Design the side piece of a robot's shin. Two stand on either side of the knee servo and carry the foot between them.

Origin at the knee axis, x along the servo, z from its middle plane; all in mm. The servo's side faces are at z ±16, with pockets for M2 nuts behind holes at x 6, 14, 22 and 30, y ±13.5, and at (36, ±8). A panel 21 wide stands 3 proud of each face as far as x 32. The knee bracket's arms sweep past near the axis, with inner faces at z ±21. On one side the servo's horn, 22 across, turns about the axis, between 17 and 21 from the middle plane. M2 screw heads are 2 high.

The foot plate, 3 thick, is held by an M3 screw at (76, −70) and by two tabs, each 5 long, 7 above and below the screw. Its lower end leans 23° from −y towards +x. Place one M3 spacer to tie the sides.

The foot takes 12 N, and the knee stalls at 1.5 N·m. 6,000 a year.

The bracket's arms set the thickness. On 2.5 mm sheet the screw heads end at z 20.5, which leaves about 0.5 mm. On 3 mm sheet they would reach 21 and rub. The sheet must be extruded: that may be 0.25 mm over its thickness and still clears, while cast sheet may be about 0.65 mm over and would rub. Both sides use the same flat piece, so I cut it by laser from acrylic.

The frame is notched round the servo's panel with 0.25 mm to spare and takes seven M2 screws: four along the upper row, one in the lower row and two at the end. From there it bends down to the ankle. The foot's tabs sit in slots of 5.25 × 3.35 mm, so they take the foot's turning load and the M3 screw only clamps.

Two windows take out weight and leave webs of about 6 to 10 mm. The spacer stands at (64.5, −6.5), at the outer bend between them. The corners of outline and windows are rounded by 0.5 mm, because acrylic cracks from sharp ones. The tab slots take the foot's load, and sharp corners would start cracks just there, so each corner opens into a round relief of 0.3 mm radius. Rounding the corners inside the slot by as much would cut the play across a tab from 0.35 to 0.24 mm, and the square tabs would bear on their edges. With the reliefs they bear on the slot's flat sides.

CAD program (CadQuery, mm):

```python
"""Shin frame, drawn from z = 0. In place one fills z 16 to 18.5 and the other z -18.5 to -16."""

import cadquery as cq

M2_CLEAR, M3_CLEAR = 2.2, 3.2
ROW_Y, ROW_FIRST, HOLE_PITCH = 13.5, 6, 8
ROW_X = [ROW_FIRST + HOLE_PITCH * k for k in range(4)]
END_X = 36
END_HOLES = [(END_X, -HOLE_PITCH), (END_X, HOLE_PITCH)]
SHIN_HOLES = [(x, ROW_Y) for x in ROW_X] + [(ROW_X[-1], -ROW_Y)] + END_HOLES
PANEL_END = 32
PANEL_WIDE = 21
PANEL_PLAY = 0.25
FRAME_THICK, SHEET = 2.5, 3
SLOT_PLAY, SHEET_PLAY = 0.25, 0.35  # along a tab, and across it, where the sheet's own thickness strays
SLOT_RELIEF_R = 0.3  # at the slots' corners, clear of the square tabs
SHIN_TOP, SHIN_BEND, SHIN_PEAK, SHIN_THROAT, SHIN_HEEL = 17.5, 38, (68.5, -2), (40, -24), (26.5, -15.5)
SHIN_SPACER_AT = (64.5, -6.5)
SHIN_WINDOWS = [[(42.5, 7.5), (42.5, -15), (58, -3)], [(48.5, -23), (69.5, -55.5), (73.5, -54), (63, -11.5)]]
ANKLE_AT, ANKLE_TILT = (76, -70), 23  # the foot's screw line, and the lean of its plate
ANKLE = cq.Location((*ANKLE_AT, 0), (0, 0, 1), ANKLE_TILT)
FRAME_TIP, FRAME_TIP_WIDE = 14, 9
FOOT_TAB = 5
FOOT_TAB_AT = 7

notch = (PANEL_END + PANEL_PLAY, PANEL_WIDE / 2 + PANEL_PLAY)
tip = [(ANKLE * cq.Location((s * FRAME_TIP_WIDE / 2, -FRAME_TIP, 0))).toTuple()[0][:2] for s in (-1, 1)]
start = ROW_FIRST - 3

outline = cq.Workplane("XY").polyline([
    (start, SHIN_TOP), (start, notch[1] + 1.5), (start + 1.5, notch[1]), notch, (notch[0], -notch[1]),
    (SHIN_HEEL[0], -notch[1]), SHIN_HEEL, SHIN_THROAT, *tip, SHIN_PEAK, (SHIN_BEND, SHIN_TOP),
]).close()
for window in SHIN_WINDOWS:
    outline = outline.polyline(window).close()

frame = (
    outline.extrude(FRAME_THICK)
    .edges("|Z").fillet(0.5)
    .faces(">Z").workplane(origin=(0, 0, 0))
    .pushPoints(SHIN_HOLES).hole(M2_CLEAR)  # AX-12A flange: M2 at 8 mm pitch
    .pushPoints([SHIN_SPACER_AT, ANKLE_AT]).hole(M3_CLEAR)
)

slot_centres = cq.Workplane(cq.Plane(ANKLE)).pushPoints([(0, FOOT_TAB_AT), (0, -FOOT_TAB_AT)])
slots = slot_centres.rect(SHEET + SHEET_PLAY, FOOT_TAB + SLOT_PLAY).extrude(FRAME_THICK)
reliefs = (  # acrylic cracks from sharp corners
    cq.Workplane(cq.Plane(ANKLE))
    .pushPoints([(0, FOOT_TAB_AT), (0, -FOOT_TAB_AT)])
    .rect(SHEET + SHEET_PLAY, FOOT_TAB + SLOT_PLAY, forConstruction=True)
    .vertices()
    .circle(SLOT_RELIEF_R)
    .extrude(FRAME_THICK)
)

result = frame.cut(slots).cut(reliefs)
```
